The topmost plate of a fuel cell pack has one embossed sheet, 0.075 mm thick. This piece closes it from above, ends all six manifolds and passes on 440 A. Datum: pack centre, z = 0 on the side toward the pack; mm.

- Cell outline 140 x 372, corners cut by 3. Eight guide bars, 3 x 12, at x = ±69.5, y = ±41 and ±123.
- The embossed sheet is welded on. Its 61 coolant ducts, 2 apart, end at galleries at y = ±120.5.
- Coolant openings 40 x 28 at (-38, 166) and (38, -166). The sheet's own tunnels stop short of the galleries, so this piece must link them, for half a cell's heat (130 W).
- Voltage tap: a spring blade enters at x = -40 from the edge y = 193, in a socket 0.3 high shared equally with the embossed sheet.
- Thermistor, 5 x 5, at (62.5, 192).
- Hot, wet gas and glycol, 90 °C.

Welding to a thin stainless sheet in wet gas points to the same family, so this is 316L, 0.91 mm thick. That is enough to sink channels into and still close the manifolds.

The blank is laser cut without any port. Its notches leave 0.25 mm or more beside each guide bar. Two tabs reach out at the rear edge, one for the voltage tap and one for the thermistor.

The coolant links are milled: 1.6 mm wide and 0.4 mm deep, which leaves 0.51 mm of steel. At each end three feeds run from the coolant opening to two cross channels, at 121 and 130 mm from the middle. The first lies over the gallery and shares the flow among all 61 ducts.

The tap's half of the socket is a groove 0.15 mm deep and 6 mm long. It deepens to 0.4 mm at the edge, so that the blade finds its way in.

The part in build123d (millimetres):

```python
"""Upper end sheet. Blind: it closes the six manifolds."""

import functools
from build123d import *

SIDES = (1, -1)
END_SHEET_T = 0.91
CUT_PLAY = 0.5
STRAPS = 4
STRAP_PITCH = 82
STRAP_YS = [(k - (STRAPS - 1) / 2) * STRAP_PITCH for k in range(STRAPS)]
CELL_W, CELL_L, CELL_CORNER = 140, 372, 3
FRAME_OVERHANG = 0.5
DUCTS = 61
DUCT_PITCH = 2
FAN_Y = 121
TUNNEL_PITCH = 4.5
PORTS = {"air": (38, 40), "hydrogen": (0, 24), "coolant": (-38, 40)}  # x and width at the rear; the front is turned by 180 degrees
BAR_X = 68
BAR_W = 12
BAR_T = 3
BAR_PLAY = 0.2
BAR_FLOAT = 0.8
BARS = [(side * (BAR_X + BAR_T / 2), y) for side in SIDES for y in STRAP_YS]
SENSE_TAB_W, SENSE_TAB_L = 18, 7
MOUTH_Y = CELL_L / 2 + SENSE_TAB_L
SOCKET_XS, SOCKET_W, SOCKET_L, SOCKET_H = (-50, -45, -40), 1.6, 6, 0.3  # three sockets in a tab of each plate
RAMP_L, RAMP_H = 1.2, 0.25  # the mouth's half in an end sheet
CHANNEL_W, CHANNEL_YS, CHANNEL_MOUTH_Y, FEEDS = 1.6, (FAN_Y, 130), 155, 3  # coolant channels in the end sheets, in place of a second sheet's crossing ribs
UPPER_CHANNEL_H = 0.4
PROBE_X = 62.5
PROBE_Y = 192
PROBE_TAB_W = 8


def sleeve_places(port):
    x, y = port["at"]
    return sorted({(side * x, end * y) for side in SIDES for end in SIDES})


def row(middle, pitch, count):
    return [middle + (k - (count - 1) / 2) * pitch for k in range(count)]


@functools.cache
def cell_outline(overhang=0.0, play=BAR_PLAY + 2 * FRAME_OVERHANG):
    with BuildSketch(mode=Mode.PRIVATE) as outline:
        Rectangle(CELL_W + 2 * overhang, CELL_L + 2 * overhang)
        chamfer(outline.vertices(), CELL_CORNER)
        for x, y in BARS:
            with Locations((x, y)):
                Rectangle(BAR_T + play, BAR_W + play + (0 if y == STRAP_YS[-1] else BAR_FLOAT), mode=Mode.SUBTRACT)
        with Locations((SOCKET_XS[1], CELL_L / 2)):
            Rectangle(SENSE_TAB_W + 2 * overhang, 2 * SENSE_TAB_L + overhang)
    return outline.sketch


def end_blank(ports):
    with BuildSketch(mode=Mode.PRIVATE) as blank:
        add(cell_outline(play=CUT_PLAY))
        with Locations((PROBE_X, CELL_L / 2)):
            RectangleRounded(PROBE_TAB_W, 2 * (PROBE_Y - CELL_L / 2) + PROBE_TAB_W, 1)
        for port in ports:
            with Locations(*sleeve_places(port)):
                Circle(port["bore"] / 2, mode=Mode.SUBTRACT)
    return blank.sketch


def coolant_channels():
    """Centre lines at the rear end: feeds from the port over three of the tunnels, and headers across the field, the first over the gallery."""
    ducts = row(0, DUCT_PITCH, DUCTS)
    feeds = [((x, CHANNEL_MOUTH_Y), (x, CHANNEL_YS[0])) for x in row(PORTS["coolant"][0], 2 * TUNNEL_PITCH, FEEDS)]
    return feeds + [((ducts[0], y), (ducts[-1], y)) for y in CHANNEL_YS]


ports = ()
socket_x = SOCKET_XS[-1]
way = -1
channel_h = UPPER_CHANNEL_H

floor = Plane((socket_x, MOUTH_Y, (END_SHEET_T + way * (END_SHEET_T - SOCKET_H)) / 2))
ramp = Vector(0, RAMP_L, -way * RAMP_H)
with BuildPart() as sheet:
    extrude(end_blank(ports), amount=END_SHEET_T)
    with BuildSketch(floor):
        SlotOverall(2 * SOCKET_L, SOCKET_W, rotation=90)
    extrude(amount=way * SOCKET_H, mode=Mode.SUBTRACT)
    with BuildSketch(floor):
        SlotOverall(2 * RAMP_L, SOCKET_W, rotation=90)
    extrude(amount=ramp.length, dir=ramp, mode=Mode.SUBTRACT)
    with BuildSketch(Plane.XY.offset(END_SHEET_T * (way > 0))), PolarLocations(0, 2):
        for start, end in coolant_channels():
            SlotCenterPoint((Vector(start) + Vector(end)) / 2, end, CHANNEL_W)
    extrude(amount=-way * channel_h, mode=Mode.SUBTRACT)

result = sheet.part
```
